Between the first and second joints of a small robot arm, this part ties one servo's turning horn to the body of the next. With the centre of the horn's face as datum, the horn has a 5.9 mm pilot and four M2.5 threads on a 14 mm circle; the second servo is 24.7 mm wide and 32 mm high, its tail starts 6 mm out, where its lead also leaves, and it has M2 holes in its upper and lower faces, 12.1 mm out and 10 mm either side of the middle. Everything turns inside a hollow of 24.2 mm radius, either servo may stall at 2.94 N m, and the arm's whole weight hangs on this link; the maker needs 200 a year.

Two faces of the servo and one horn call for a U: a web on the horn and a leg over each face. It is cut by laser from 2 mm S355, bent twice at 2 mm radius and painted. Aluminium of the same thickness would flex three times as much, and every bit of it would show at the hand.

The legs stand 32.2 mm apart, 0.1 mm a side over the case, and reach 15.5 mm out, just past the screws. At 27 mm wide and 36.2 mm high, the corners turn at 22.6 mm and clear the hollow by 1.6 mm.

At stall each horn screw carries 2.94 / (4 x 0.007) = 105 N. The M2 screws are countersunk, so their heads add nothing to the sweep and their cones leave no play. Those holes are drilled after bending, in a jig, so that both legs agree. The tip of each leg is notched.

The part in build123d (millimetres):

```python
"""Cradle. Origin on the first horn's face."""

import math
from build123d import *

SEAT = 0.1                      # a side, where screws draw a pocket's walls onto a servo
CLEAR = {2: 2.4, 2.2: 2.6, 2.5: 2.9, 3: 3.4, 4: 4.5}
SUNK_HEAD = 2.24                # ISO 10642 head, in diameters
SHEET, BEND_R = 2, 2            # thickness, and radius inside the bends
BIG_TAIL = 35.1
BIG_H = 32
BIG_PCD = 14
BIG_FAR = 29
BIG_ROW = 10
BUSH_D = 6
J1_FACE = -13                                   # x of the first horn's face in the whole arm; in this part it is 0
TAIL_GAP = 4                                    # between cradle and swing servo
J2_X = J1_FACE - SHEET - TAIL_GAP - BIG_TAIL
CRADLE_W, CRADLE_LEG, CRADLE_NOTCH = 27, 15.5, (7, 12)
X = Vector(1, 0, 0)
Z = Vector(0, 0, 1)


def boss(start, way, d, length, mode=Mode.ADD, at=Location()):
    add(at * Solid.make_cylinder(d / 2, length, Plane(start, z_dir=way)), mode=mode)


def bore(start, way, d, depth, at=Location()):
    boss(start, way, d, depth, Mode.SUBTRACT, at)


def sink(start, way, d, rim, at=Location()):
    """A 90 degree countersink or lead-in, rim across, on a hole of d."""
    add(at * Solid.make_cone(rim / 2, d / 2, (rim - d) / 2, Plane(start, z_dir=way)), mode=Mode.SUBTRACT)


def sunk_hole(start, way, d, depth):
    """For a countersunk screw, whose cone leaves the piece no play on it."""
    bore(start, way, CLEAR[d], depth)
    sink(start, way, CLEAR[d], SUNK_HEAD * d)


def both(size):
    return -size, size


def circle_of(pcd, count=4):
    return [(pcd / 2 * math.cos(2 * math.pi * k / count), pcd / 2 * math.sin(2 * math.pi * k / count)) for k in range(count)]


def corners(sketch, *points):
    return [sketch.vertices().sort_by_distance((*p, 0))[0] for p in points]


def bent_section(plane, outline, thickness, radius):
    """The section of a bent strip: outline is its outer face, running with the metal on its left."""
    with BuildSketch(plane) as section:
        points = [Vector(p) for p in outline]
        sides = [Z.cross((b - a).normalized()) * thickness for a, b in zip(points, points[1:])]
        inner = [points[0] + sides[0], *(p + a + b for p, a, b in zip(points[1:], sides, sides[1:])), points[-1] + sides[-1]]
        Polygon(*[(p.X, p.Y) for p in points + inner[::-1]], align=None)
        fillet(corners(section, *outline[1:-1]), radius + thickness)
        fillet(corners(section, *[(p.X, p.Y) for p in inner[1:-1]]), radius)
    return section.sketch


def horn_holes(count=4):
    """Where a bracket meets a large horn: (x, y, diameter), the pilot first."""
    return [(0, 0, BUSH_D)] + [(x, y, CLEAR[2.5]) for x, y in circle_of(BIG_PCD) if count == 4 or abs(x) < 1]


CRADLE_SCREW, CRADLE_TOP = J2_X + BIG_FAR - J1_FACE, BIG_H / 2 + SEAT + SHEET


def cradle_plan(web):
    """One leg of the cradle, from its tip to web."""
    with BuildSketch() as plan:
        with Locations((-CRADLE_LEG, 0)):
            Rectangle(CRADLE_LEG + web, CRADLE_W, align=(Align.MIN, Align.CENTER))
            RectangleRounded(2 * CRADLE_NOTCH[0], CRADLE_NOTCH[1], 2, mode=Mode.SUBTRACT)
        fillet(plan.vertices().group_by(Axis.X)[0], 2)
    return plan.sketch


top = CRADLE_TOP
with BuildPart() as part:
    extrude(bent_section(Plane.XZ, [(-CRADLE_LEG, -top), (0, -top), (0, top), (-CRADLE_LEG, top)], SHEET, BEND_R), CRADLE_W, both=True)
    extrude(cradle_plan(1), top + 1, both=True, mode=Mode.INTERSECT)
    for y, z, d in horn_holes():
        bore((0, y, z), -X, d, SHEET)
    for s in both(1):
        for y in both(BIG_ROW):
            sunk_hole((CRADLE_SCREW, y, s * top), -s * Z, 2, SHEET)

result = part.part
```
